- Closes the underside of a robot arm's foot and carries the supply filter board inside it.
- Datum: the foot's axis and the floor of the recess in its underside. The recess is Ø120.6 mm and 4 mm deep; the mounting plate lies directly below.
- The recess floor has three M3 threads on a 56 mm radius, at 30°, 150° and 270°.
- The filter board, 56 × 66 mm, stands above on four M3 posts at x = ±23, y = ±28 mm.
- The screws through this part come from below. They are M3 button heads, 1.65 mm high, and must not touch the mounting plate.
- Load: the board's weight and transport shocks.
- Indoor workshop, 0 to 40 °C.
- 4,000 a year.

The cover has to be flat, light and thin enough to hide its screw heads. I make it a plain disc, laser-cut from 1.52 mm aluminium sheet. In the 4 mm recess that leaves 4 − 1.52 − 1.65 = 0.83 mm between heads and mounting plate. A 3 mm sheet would leave the heads 0.65 mm proud, and the foot would rock on them.

The disc is Ø120, which gives 0.3 mm of play all round in the recess. The screws locate it, so the edge needs no machining.

Seven Ø3.4 holes take the M3 screws: four for the board's posts and three for the foot. All are plain round holes, so the part comes off the laser finished, with no bend, thread or countersink.

The model, in FreeCAD:

```python
"""Foot cover. Its underside is at z = 0; its upper face, at z = SHEET_T, lies against the recess floor."""

import math

import FreeCAD as App
import Part
from FreeCAD import Vector

SHEET_T = 1.52
CLEAR = {2: 2.4, 3: 3.4, 4: 4.5, 5: 5.5, 6: 6.6, 8: 8.5}


def polar(radius, degrees):
    return radius * math.cos(math.radians(degrees)), radius * math.sin(math.radians(degrees))


def spaced(count, start=0.0):
    return [start + 360 * k / count for k in range(count)]


FOOT_COVER_R, FOOT_COVER_PCR = 60, 56
FILTER_HOLES = [(x, y) for x in (-23, 23) for y in (-28, 28)]
FOOT_COVER_HOLES = [polar(FOOT_COVER_PCR, a) for a in spaced(3, 30)]

cover = Part.makeCylinder(FOOT_COVER_R, SHEET_T)
holes = [
    Part.makeCylinder(CLEAR[3] / 2, SHEET_T + 2, Vector(x, y, -1))
    for x, y in FILTER_HOLES + FOOT_COVER_HOLES
]
cover = cover.cut(holes)

result = cover
Part.show(result)
```
